Please design the sliding crossbar that keeps a drone arm from dropping; 3,000 a year.

It runs in two 5 mm wide slots, one in each cheek of an aluminium fork. The cheeks are 17 mm apart inside and 27 mm outside. Travel is 10.5 mm, square to the bar. Two aluminium hooks, each 3 mm thick and 5 to 8 mm from the middle, press up on it with 225 N together in a hard landing.

At mid length a coil spring of 4.2 mm outside diameter pushes it along the slots. An M2.5 guide screw runs inside that spring, threads into the bar and sets where it stops. A finger knob is screwed to each end with M2.5, 5 mm of screw entering the bar. The knobs must not rub on the cheeks. Expect dust and wet.

Strength is not the hard part. Half of 225 N, 4.5 mm from the middle of a cheek, gives 0.5 N m, under 60 MPa at the cross hole. Wear is: the bar slides on aluminium slots and hooks, and aluminium on aluminium would gall. So it is turned from 42CrMo4 and brass plated.

The diameter is 4.9 mm, 0.1 under the slot. The length is 27.4 mm, which holds each knob 0.2 mm clear of its cheek.

A flat 0.45 mm deep and 5 mm wide at mid length gives the 4.2 mm spring a square seat. The M2.5 guide hole goes right through it, so the screw can be set deeper or shallower. The end holes are 8 mm deep and stop 4.4 mm short of the cross hole, so the three threads never meet. Small chamfers at both ends help the bar into its slots.

CAD program (OpenSCAD, mm):

```openscad
// Latch bar. Along z, M2.5 in both ends; the spring bears on the flat, round the guide screw's M2.5 hole.

$fn = 96;

M25 = 2.5;
BAR_D = 5.0;
SLIDE = 0.1;  // clearance in the milled slot, taken off the bar's diameter
BAR_L = 27.4;
BAR_BORE = 8.0;
BAR_FLAT = 0.5;  // seat of the spring and its guide
BAR_FLAT_W = 5.0;
LEAD_IN = 0.3;

eps = 0.01;

module chamfered_rod(d, l, c) {
    r = d / 2;
    rotate_extrude()
        polygon([
            [0, -l / 2], [r - c, -l / 2], [r, -l / 2 + c],
            [r, l / 2 - c], [r - c, l / 2], [0, l / 2]
        ]);
}

module bar() {
    difference() {
        chamfered_rod(BAR_D - SLIDE, BAR_L, LEAD_IN);

        // flat
        translate([BAR_FLAT - BAR_D * 3 / 2, -BAR_D / 2, -BAR_FLAT_W / 2])
            cube([BAR_D, BAR_D, BAR_FLAT_W]);

        // guide screw
        rotate([0, 90, 0])
            cylinder(d = M25, h = 2 * BAR_D, center = true);

        // threads in the ends
        for (end = [0, 1])
            mirror([0, 0, end])
                translate([0, 0, BAR_L / 2 - BAR_BORE])
                    cylinder(d = M25, h = BAR_BORE + eps);
    }
}

bar();
```
